A vertical slide moves 900 mm along a fixed mast. A steel stop arm is fixed to the slide's left face and reaches forward across the mast's left face, which lies in the same plane. As things stand the arm would scrape along the mast, so we need a piece that prevents this.

The slide is an 80 mm wide aluminium profile with T-slots for M8 nuts, 20 mm to each side of its centre line. The arm is 54 mm high and 8 mm thick. It has four 9 mm holes over the slots, 16 mm above and below its own middle. Allow at least 4 mm between arm and mast for flexing when the arm meets its buffers. A separate lug carries the buffers' force, so only the clamping of the four screws acts here. Thirty a year will do.

A flat plate between arm and slide moves the whole arm outward, and the arm itself can stay straight. The plate sees only clamping, so 6061 sheet, laser-cut and anodised, is enough.

It is 6 mm thick, which keeps the arm 6 mm off the mast over the full travel, 2 mm more than asked.

Its height is the arm's 54 mm, so the arm is backed from edge to edge and can't rock on the screws. Its width is 68 mm, which leaves 6 mm on each side of the slide's face and 14 mm from hole centre to edge.

Four 9 mm holes match the arm's. The M8 screws run through arm and packer, 14 mm together, into the slot nuts. The corners are rounded by 2 mm. The plate is the same either way round, so it can't be fitted wrongly.

The model, in FreeCAD:

```python
"""Packer. x runs forward from a line 37 mm in front of the slide's centre line, y up from the arm's middle, z outward from the slide's left face."""

import FreeCAD as App
import Part
from FreeCAD import Vector

CLEAR = {4: 4.5, 5: 5.5, 6: 6.6, 8: 9, 10: 11, 12: 13.5, 20: 22}
CELL = 40
SLOT_PAIR = (-CELL / 2, CELL / 2)
MAST_Y = -70
GUIDE_H = 28
BLOCK_PLATE_T = 10
RAIL_SEAT_DEEP = 1
SLIDE_Y = MAST_Y + 2 * CELL - RAIL_SEAT_DEEP + GUIDE_H + BLOCK_PLATE_T
STOP_ARM_H = 54
PACKER_T = 6
STOP_ARM_Y = 10
STOP_ARM_ROWS = (-16, 16)
PACKER_W = 68
STOP_ARM_HOLES = [(STOP_ARM_Y - SLIDE_Y + x, y) for x in SLOT_PAIR for y in STOP_ARM_ROWS]


def panel(x0, x1, y0, y1, r):
    box = Part.makeBox(x1 - x0, y1 - y0, PACKER_T, Vector(x0, y0, 0))
    return box.makeFillet(r, [e for e in box.Edges if e.BoundBox.ZLength > PACKER_T / 2])


def holes(d, points):
    return [Part.makeCylinder(d / 2, PACKER_T + 2, Vector(x, y, -1)) for x, y in points]


plate = panel(STOP_ARM_Y - SLIDE_Y - PACKER_W / 2, STOP_ARM_Y - SLIDE_Y + PACKER_W / 2, -STOP_ARM_H / 2, STOP_ARM_H / 2, 2)
plate = plate.cut(holes(CLEAR[8], STOP_ARM_HOLES))

result = plate
Part.show(result)
```
